A 190 g robot car rests at its front or rear on a loose 12 mm steel ball. Design the housing round that ball. The ball must turn every way, and stay in when somebody lifts the car.

All heights are from the ball's centre, which is 6.5 mm above the floor with the car level, and 6 mm when the car rests on this ball. A separate lid, 1.2 mm thick, closes the top and takes the upward load. Its underside is at +7.2 mm, and a spigot on it, 12.3 mm across and 1.5 deep, drops into this part. The spigot and a ring under it, 6.6 mm across, are hollowed to a radius of 6.03 mm about the ball's centre, and seat the ball. The 1.6 mm circuit board lies on the lid. Lid and board have 2.4 mm holes 8.5 mm to either side of the centre, and everything hangs from those.

If a raised edge lifts the tyres, each ball carries about 1 N while rolling. Floors are dusty, with hair. Yearly need: 8,000.

Under load the ball turns in the lid's seat. It rubs on this part when a knock or dirt pushes it aside, or when it hangs at the mouth and brushes the floor, and acetal slides well on steel without grease that would collect dust. It is injection moulded.

The ball drops in from above, into a bowl of 6.15 mm radius, so with 0.15 mm of play. The mouth below is 11.1 mm across, too small for a 12 mm ball. The cup ends 3.5 mm under the ball's centre: 2.5 mm of ball shows, and the lower edge clears the floor by 2.5 mm when the car rests there.

Four slots, 3 mm wide and open to the rim, let dirt out. Because they start at the rim, the same core that forms the bowl forms them too, and the mould needs no slides.

Two ears 6.9 mm deep carry 1.8 mm pilot holes for 2.2 mm tapping screws from above. A 9.5 mm screw, less board and lid, goes 6.7 mm in, point included. At 8.5 mm from the centre the pilots leave about 1.35 mm of wall beside the bore, as much as the cup has elsewhere.

The model, in build123d:

```python
"""Caster cup."""

from math import radians, sqrt, tan
from build123d import *

DRAFT = 0.75
LEAN = tan(radians(DRAFT))
TYRE_D = 43
AXLE_Z = TYRE_D / 2
MOTOR_H = 10
BOARD_T = 1.6
DECK_Z = AXLE_Z - MOTOR_H / 2
UNDER_Z = DECK_Z - BOARD_T
BALL_D = 12
ROCK = 0.5  # the balls clear the floor by more than the tyres sag, so that these stay loaded
BALL_Z = BALL_D / 2 + ROCK
CUP_D, CUP_BOTTOM, CUP_R, CUP_SLOT_W, CUP_SLOT_Z = 15.2, -3.5, 1.5, 3, 2.3
CUP_PLAY = 0.15
CUP_MOUTH_D = 11.1
LID_T = 1.2
CASTER_SCREW_X, CUP_EAR_D, CUP_EAR_Z, CUP_PILOT = 8.5, 4.6, 0.3, 1.8
CUP_TOP = UNDER_Z - LID_T - BALL_Z
CUP_BORE_R = BALL_D / 2 + CUP_PLAY + CUP_TOP * LEAN


def cup_body():
    with BuildPart() as cup:
        with BuildSketch(Plane.XY.offset(CUP_TOP)):
            Circle(CUP_D / 2)
        extrude(amount=CUP_BOTTOM - CUP_TOP, taper=DRAFT)
        fillet(cup.edges().sort_by(Axis.Z)[0], CUP_R)
        with BuildSketch(Plane.XY.offset(CUP_TOP)):
            SlotCenterToCenter(2 * CASTER_SCREW_X, CUP_EAR_D)
        extrude(amount=CUP_EAR_Z - CUP_TOP, taper=DRAFT)
    return cup.part


bowl, mouth = BALL_D / 2 + CUP_PLAY, CUP_MOUTH_D / 2
lip_z = -sqrt(bowl ** 2 - mouth ** 2)
body = cup_body()
with BuildPart() as cup:
    add(body)
    # The ball drops in from above; the mouth is too small to let it out
    with BuildSketch(Plane.XZ):
        with BuildLine():
            Polyline((bowl, 0), (CUP_BORE_R, CUP_TOP - 0.3), (CUP_BORE_R + 0.3, CUP_TOP), (0, CUP_TOP), (0, CUP_BOTTOM), (mouth, CUP_BOTTOM), (mouth, lip_z))
            RadiusArc((mouth, lip_z), (bowl, 0), -bowl)
        make_face()
    revolve(axis=Axis.Z, mode=Mode.SUBTRACT)
    # Four slots let dirt out
    with BuildSketch(Plane.XY.offset(CUP_SLOT_Z)):
        with PolarLocations(CUP_D / 2, 4, start_angle=45):
            Rectangle(4, CUP_SLOT_W)
    extrude(amount=CUP_TOP, taper=-DRAFT, mode=Mode.SUBTRACT)
    with BuildSketch(Plane.XY.offset(CUP_TOP)):
        with GridLocations(2 * CASTER_SCREW_X, 0, 2, 1):
            Circle(CUP_PILOT / 2)
    extrude(amount=CUP_BOTTOM - CUP_TOP, taper=0.5, mode=Mode.SUBTRACT)

result = cup.part
```
